One side wall of a hollow robot column. A carriage with a long arm climbs the column's front, and a servo hangs in its head. Datum: turning axis for x, top of the foot plate for height.

- Fits between foot and top plates, 2,598.5 mm apart, from x = -115 at the back to x = 175 at the front. A wall of the same size stands opposite.
- Bending from the arm: 3.3 kN m in the wall's plane, below the upper guide blocks, which reach no higher than 2,354 mm to their middle.
- A bundle of leads leaves at x = -32, height 1,443, through a rubber grommet for a Ø56 hole.
- The servo's three plugs, at x = -66, -28 and 10, height 2,471, face this wall from inside. A hand must reach them, and dust must stay out.
- Its outer edges are within reach of people.
- 120 needed yearly.

Two walls of 8 mm plate, 290 mm deep, would carry the arm's moment alone at 3.3e6 x 145 / 32.5e6 = 15 N/mm². That leaves plenty for openings, and 8 mm welds well to the thicker foot and top plates. The wall is laser cut from S235 with its openings in the same cut.

The hand hole is 140 x 130 mm with 16 mm corners, centred at x = -20, height 2,453. It takes in all three plugs. Its lower edge is at 2,388 mm, above the middle of the upper blocks at the top of their travel, so it cuts little of the wall that carries the arm. Four M5 threads round it hold a cover.

The Ø56 lead hole sits 62 mm from the wall's middle line, where it takes about a tenth of this wall's stiffness.

The two long outer edges are broken by 0.5 mm before welding. The hand hole's rim is broken by 0.5 mm too, on both faces: a hand goes through it to the plugs, and the laser would leave it sharp.

The part in CadQuery (millimetres):

```python
"""Far wall, drawn lying flat: x from the turning axis, y up from the top of the foot plate, z = 0 on the outer face and inward from there."""

import cadquery as cq

EDGE_BREAK = 0.5  # chamfer of the cut edges that a hand meets
SEAT_STOCK = 0.5  # ground off a plate to make a flat seat


def both(half, middle=0):
    return middle - half, middle + half


BASE_T = 20
DRUM_H = 252
DECK_Z, DECK_T = BASE_T + DRUM_H, 20 - SEAT_STOCK
RING_Z = DECK_Z + DECK_T
RING_H = 56
FOOT_Z, FOOT_T = RING_Z + RING_H, 20 - SEAT_STOCK
COLUMN_Z, TOP_Z, TOP_T = FOOT_Z + FOOT_T, 2985, 20 - SEAT_STOCK
COLUMN_H = TOP_Z - TOP_T - COLUMN_Z
COLUMN_BACK = -115
COLUMN_FRONT = 175
WALL_T = 8
PLUG_HOLE_X, PLUG_HOLE_Z, PLUG_HOLE_L, PLUG_HOLE_H, PLUG_HOLE_R, PLUG_HOLE_LAP = -20, 2820, 140, 130, 16, 15
PLUG_HOLE_SCREWS = [(x, y) for x in both((PLUG_HOLE_L + PLUG_HOLE_LAP) / 2) for y in both((PLUG_HOLE_H + PLUG_HOLE_LAP) / 2)]
PLUG_HOLE_THREAD = 5
CHAIN_X = 143
CHAIN_R = 175
LEAD_HOLE = 56
COLUMN_LEAD_Z = 1810


def side_wall():
    return (
        cq.Workplane("XY", origin=(COLUMN_BACK, 0, 0))
        .box(COLUMN_FRONT - COLUMN_BACK, COLUMN_H, WALL_T, centered=False)
        .faces("<Z")
        .edges("|Y")
        .chamfer(EDGE_BREAK)
    )


def make_far_wall():
    plug_y = PLUG_HOLE_Z - COLUMN_Z
    plug_plane = cq.Workplane("XY", origin=(PLUG_HOLE_X, plug_y, 0))

    lead_hole = (
        cq.Workplane("XY")
        .center(CHAIN_X - CHAIN_R, COLUMN_LEAD_Z - COLUMN_Z)
        .circle(LEAD_HOLE / 2)
        .extrude(WALL_T)
    )
    hand_hole = plug_plane.rect(PLUG_HOLE_L, PLUG_HOLE_H).extrude(WALL_T).edges("|Z").fillet(PLUG_HOLE_R)
    # threads are plain, at the major diameter
    screw_holes = plug_plane.pushPoints(PLUG_HOLE_SCREWS).circle(PLUG_HOLE_THREAD / 2).extrude(WALL_T)

    # the hand hole's rim, on both faces
    hand_hole_rim = cq.selectors.BoxSelector(
        (PLUG_HOLE_X - PLUG_HOLE_L, plug_y - PLUG_HOLE_H, -1),
        (PLUG_HOLE_X + PLUG_HOLE_L, plug_y + PLUG_HOLE_H, WALL_T + 1),
    )
    return (
        side_wall()
        .cut(lead_hole)
        .cut(hand_hole)
        .faces("|Z")
        .edges(hand_hole_rim)
        .chamfer(EDGE_BREAK)
        .cut(screw_holes)
    )


result = make_far_wall()
```
